An industrial arm is bolted through its foot to a 20 mm steel floor plate, and this piece gives each M24 bolt its thread. Measured up from the plate's underside, the plate has a 40.4 mm hole that opens below into a 59 mm recess 8 mm deep, the foot above has a 48 mm pocket that ends at 31 mm, and the bolt's tip comes down to 5 mm. Each bolt is tightened to 120 kN, which must draw the plate up against the foot, while the piece may neither turn nor touch the concrete; it stays in the plate for good, indoors, and 800 are needed a year.

The bolt pulls upwards, so the piece is a headed bush put in from below. Its 40 mm body rises to 30 mm, which is 10 mm above the plate. The bolt then has 25 mm of thread, where the plate alone would leave it 15 mm.

The head is 58 mm across and 7 mm thick. It presses on the plate with 120,000 / 1,360 mm² = 88 MPa, and shears round the body at 120,000 / (π × 40 × 7) = 136 MPa. S355 bears that and welds well, so a few tacks keep the bush from turning. The head's lower face lies 1 mm above the plate's underside, which leaves room for those tacks and keeps it off the floor.

It is a round part, turned, tapped right through and parted off the bar. A 1 mm chamfer at the top leads it into the plate.

The part in CadQuery (millimetres):

```python
"""Foot bush."""

import cadquery as cq

FOOT_BUSH, FOOT_BUSH_HEAD = (40, 30), (58, 8)  # its head lies in the plate's underside and takes the bolt's pull
FOOT_BUSH_THREAD = 24

# the head stays clear of the floor, with room for the tacks that keep it from turning
result = (
    cq.Workplane("XY", origin=(0, 0, 1))
    .circle(FOOT_BUSH_HEAD[0] / 2)
    .extrude(FOOT_BUSH_HEAD[1] - 1)
    .faces(">Z")
    .workplane()
    .circle(FOOT_BUSH[0] / 2)
    .extrude(FOOT_BUSH[1] - FOOT_BUSH_HEAD[1])
    .faces(">Z")
    .edges()
    .chamfer(1)
    .faces(">Z")
    .workplane()
    .hole(FOOT_BUSH_THREAD)
)
```
